Each end leg of an outdoor table stands on an adjustable foot. Please design the foot itself, the piece that touches the ground.

The leg is a 40 mm square tube with an M10 thread up its middle. An M10 x 40 hexagon screw, head 16 mm across flats and 6.4 mm high, joins foot and leg with the thread upward. The user turns the foot by hand, and the screw must turn with it.

On level ground the leg's closed end is 40 mm above the floor. From there the foot must be able to go at least 8 mm up.

If a player leans on the table's corner, one foot carries up to 630 N. It stands on paving or grass, in water and sun. 40,000 a year.

Turning with the screw is the main demand, so the foot is moulded in PP round the screw's hexagon head. The head can't slip, and no assembly step is needed.

The foot is 30 mm high, which leaves 10 mm to screw it up. It flares from 29 mm at the top to 48 mm at the ground, for grip and for less sinking into grass.

A solid lump would shrink and sink, so it is a shell, open below. Its side is 2.5 mm thick at the rim and up to 3.4 mm just above it. The roof round the boss is 5 mm thick, so its top face, under the leg, may still sink a little. A 22.5 mm boss wraps the head, with 2.5 mm of plastic above and below it. Three ribs cross the inside at 60 degrees, 1.8 mm thick at the roof, and carry the boss's load down to the floor.

The rim alone has about 357 mm² of contact, so 630 N gives 1.8 MPa. The ribs and the rim's outside have draft to leave the mould.

The part in CadQuery (millimetres):

```python
"""Foot."""

from math import cos, radians, tan
import cadquery as cq

DRAFT = 0.5
FACE_DRAFT = 1
BOSS_D = 22.5
FOOT_D, FOOT_TOP_D, FOOT_H, FOOT_RIM = 48, 29, 30, 3.5
FOOT_WALL, FOOT_RIB, STUD_L = 2.5, 1.8, 40
M10 = 10
M10_AF = 16
M10_HEAD_H = 6.4


def make_foot_stud():
    seat = cq.Workplane("XY", origin=(0, 0, FOOT_H - FOOT_WALL))
    head = seat.polygon(6, M10_AF / cos(radians(30))).extrude(-M10_HEAD_H)
    shank = cq.Workplane("XY", origin=(0, 0, FOOT_H - FOOT_WALL)).circle(M10 / 2).extrude(STUD_L)
    return head.union(shank)


flare = (FOOT_D - FOOT_TOP_D) / 2 / FOOT_H
boss_z, roof_z = FOOT_H - M10_HEAD_H - 2 * FOOT_WALL, FOOT_H - 2 * FOOT_WALL

# ribs
rib = (
    cq.Workplane(cq.Plane(origin=(0, 0, roof_z), xDir=(1, 0, 0), normal=(0, 0, -1)))
    .rect(FOOT_D, FOOT_RIB)
    .extrude(roof_z, taper=DRAFT)
)
ribs = rib
for turn in 60, 120:
    ribs = ribs.union(rib.rotate((0, 0, 0), (0, 0, 1), turn))
cone = cq.Solid.makeCone(FOOT_D / 2 - FOOT_WALL / 2, FOOT_TOP_D / 2 - FOOT_WALL / 2, FOOT_H)
ribs = ribs.intersect(cq.Workplane(obj=cone))

shell = (
    cq.Workplane("XZ")
    .polyline([
        (0, FOOT_H), (0, boss_z), (BOSS_D / 2 - 0.5, boss_z), (BOSS_D / 2, roof_z),
        (FOOT_D / 2 - FOOT_WALL - flare * roof_z, roof_z), (FOOT_D / 2 - FOOT_WALL, 0), (FOOT_D / 2, 0),
        (FOOT_D / 2 - FOOT_RIM * tan(radians(FACE_DRAFT)), FOOT_RIM), (FOOT_TOP_D / 2, FOOT_H),
    ])
    .close()
    .revolve(360, (0, 0, 0), (0, 1, 0))
)

result = ribs.union(shell).cut(make_foot_stud())
```
